Needed at 800,000 a year, this shaft carries a toy aircraft's propeller and the gear wheel that drives it. Measured up from the lower bush's bottom face, two bronze bushes with 1.55 mm bores span 0 to 2.4 mm and 8.45 to 10.85 mm; a nylon wheel with a 1.56 mm bore is pressed on from above, between 2.5 and 8.35 mm; and a propeller with a 1.385 mm blind bore is pressed on from 11.8 to 15.6 mm, after the upper bush is in place. It turns at up to 21,500 rpm with 3.1 mN m and 0.35 N of lift, in dusty indoor air, and may not reach more than 0.3 mm below the lower bush.

Torque hardly loads this shaft: 3.1 mN m gives 6 MPa in its thinnest part. Wear decides, because the journals slide at up to 1.7 m/s in the bushes. So it is stainless 420, hardened to 52 HRC, with both journals ground.

Cut from wire and formed in a die, it wastes almost nothing at this volume. The journals are 1.5 mm, 0.05 mm smaller than the bushes.

Between them a seat of 1.6 mm, 4.7 mm long, grips the wheel's 1.56 mm bore. The wheel passes over the thinner upper end first.

The top 4.5 mm are only 1.4 mm thick. That end is knurled for the propeller, and the knurl must still pass through the upper bush. The whole shaft is 15.5 mm long, so it bottoms in the propeller and ends 0.1 mm above the lower bush's bottom face. Both ends are chamfered by 0.2 mm: the upper chamfer starts the propeller's press, and the lower one leads the shaft into its bush.

The model, in CadQuery:

```python
"""Rotor shaft."""

import cadquery as cq

SHAFT_D = 1.5
SHAFT_L = 15.5
SHAFT_TIP_D = 1.4
SHAFT_TIP_L = 4.5
SHAFT_SEAT_D, SHAFT_SEAT = 1.6, (3, 7.7)  # under the crown wheel, from the shaft's foot


def make_rotor_shaft():
    """Hardened, with two ground journals. The propeller's end is thinner, so that its knurl passes through the upper bush.
    z = 0 is the shaft's foot, 0.1 above the lower bush's bottom face."""
    # Knurled under the crown wheel and the propeller; drawn plain
    z0, z1 = SHAFT_SEAT
    seat = cq.Workplane("XY", origin=(0, 0, z0)).circle(SHAFT_SEAT_D / 2).extrude(z1 - z0)
    tip = cq.Workplane("XY").circle(SHAFT_TIP_D / 2).extrude(SHAFT_L)
    return (
        cq.Workplane("XY")
        .circle(SHAFT_D / 2)
        .extrude(SHAFT_L - SHAFT_TIP_L)
        .union(seat)
        .union(tip)
        .faces("<Z or >Z")
        .edges()
        .chamfer(0.2)
    )


result = make_rotor_shaft()
```
